Two sealed 6001 bearings carry an aircraft wheel on a fixed 12 mm axle. A screw at the axle's end clamps the inner rings toward a shoulder with about 2 kN, and something has to stand between those rings.

Measured along the axle from the inward face of one bearing, the other bearing's inward face is at 10 mm, set by shoulders in the hub. The inner rings are 17.1 mm across outside. The hub's bore between the bearings is 25 mm and turns at up to 5,000 rpm. The part must slide on by hand. We fit one per main wheel, 80 a year.

Length is the size that matters. It equals the 10 mm between the hub's shoulders. If it were shorter, tightening the screw would draw the inner rings together and load the balls sideways.

The outside is 16 mm, so the end faces lie wholly on the inner rings and 4.5 mm clear of the turning hub. The bore is 12.1 mm, which slides on the axle.

That leaves a section of 86 mm². The clamping force of 2 kN puts 23 MPa on it, so plain 6061-T6 is enough and steel would only add weight. It is turned, bored and parted from bar, with both ends square.

CAD program (OpenSCAD, mm):

```openscad
// Main spacer.

$fn = 96;

wheel_width = 26;  // width over the bearings
bearing_width = 8;  // 6001
stub_d = 12;
stub_shoulder = 16;

eps = 0.01;

module make_ring(outside, bore, length) {
    difference() {
        cylinder(d = outside, h = length);
        translate([0, 0, -eps])
            cylinder(d = bore, h = length + 2 * eps);
    }
}

make_ring(stub_shoulder, stub_d + 0.1, wheel_width - 2 * bearing_width);
```
